The front ring of a centrifugal fan wheel leads air from a fixed nozzle into seven blades and ties their front ends together at 1,250 rpm. Distances run forward from the backplate's air face: the nozzle, 340 mm outside, ends at 175 to 178 mm and needs 2 to 5 mm of gap, and the blades, of 2 mm aluminium 5052, meet this piece between 185 and 243 mm radius, with 128 mm of passage at the outlet. Outside diameter must be 500 mm within 2 mm, spring clips for 2 mm sheet must grip the outer edge for balancing, and 4,000 are made yearly.

A thin round flare at 4,000 a year suits spinning, which needs only a mandrel. The sheet is 2 mm aluminium 5052, which welds to the blades and fits the clips. The sheet's own mass stresses the rim by only 2,680 × 32.7² = 2.9 MPa.

The neck bore is 346 mm, which leaves 3 mm round the nozzle. It runs straight from 183 to 175 mm, so the gap stays even over the whole range of entry. From there two arcs, of 60 and then 30 mm radius on the outer face, turn the air smoothly outward. A flat follows from 209 mm radius, where most of each blade's edge lands.

At 500 mm diameter the edge turns forward, away from the air. This rim stiffens the sheet and ends in 3.5 mm of straight edge for the clips. The edges at neck and rim are chamfered 0.3 mm.

CAD program (OpenSCAD, mm):

```openscad
// Shroud. z = 0 is the backplate's air face; forward is -z.

$fn = 360;

SHEET = 2;
EDGE_BREAK = 0.3;  // chamfer on the cut edges at neck and rim
SHROUD_R = 250;
NECK_R = 175;
OUTLET = 128;
NECK_END = -183;
NECK_LENGTH = 8;
FLARE = [[60, 30], [30, 60]];  // radius and angle of the two arcs from the neck outward
RIM_BEND = 4;
SHROUD_RIM = 9.5;
ARC_STEP = 2;  // degrees between points on the profile's arcs

function polar(r, a) = r * [cos(a), sin(a)];

// Clockwise arc, from the larger angle to the smaller.
function arc(centre, r, from, to) =
    [for (a = [from:-ARC_STEP:to]) centre + polar(r, a)];

function reversed(points) = [for (i = [len(points) - 1:-1:0]) points[i]];

// One face of the sheet, from the neck to the rim, with its chamfered ends;
// out is its distance from the shroud's outer face.
function shroud_line(out) =
    let (
        bevel = out > 0 ? EDGE_BREAK : -EDGE_BREAK,
        neck = NECK_R - out,
        rim = SHROUD_R - SHEET + out,
        turn = 180 - FLARE[0][1],
        first = [NECK_R + FLARE[0][0], NECK_END + NECK_LENGTH],
        second = first + polar(FLARE[0][0] - FLARE[1][0], turn),
        bend = [SHROUD_R - SHEET - RIM_BEND, -OUTLET - SHEET - RIM_BEND]
    )
    concat(
        [[neck + bevel, NECK_END], [neck, NECK_END + EDGE_BREAK]],
        arc(first, FLARE[0][0] + out, 180, turn),
        arc(second, FLARE[1][0] + out, turn - ARC_STEP, turn - FLARE[1][1]),
        arc(bend, RIM_BEND + out, 90, 0),
        [[rim, -OUTLET - SHROUD_RIM + EDGE_BREAK], [rim - bevel, -OUTLET - SHROUD_RIM]]
    );

module shroud() {
    rotate_extrude()
        polygon(concat(shroud_line(0), reversed(shroud_line(SHEET))));
}

shroud();
```
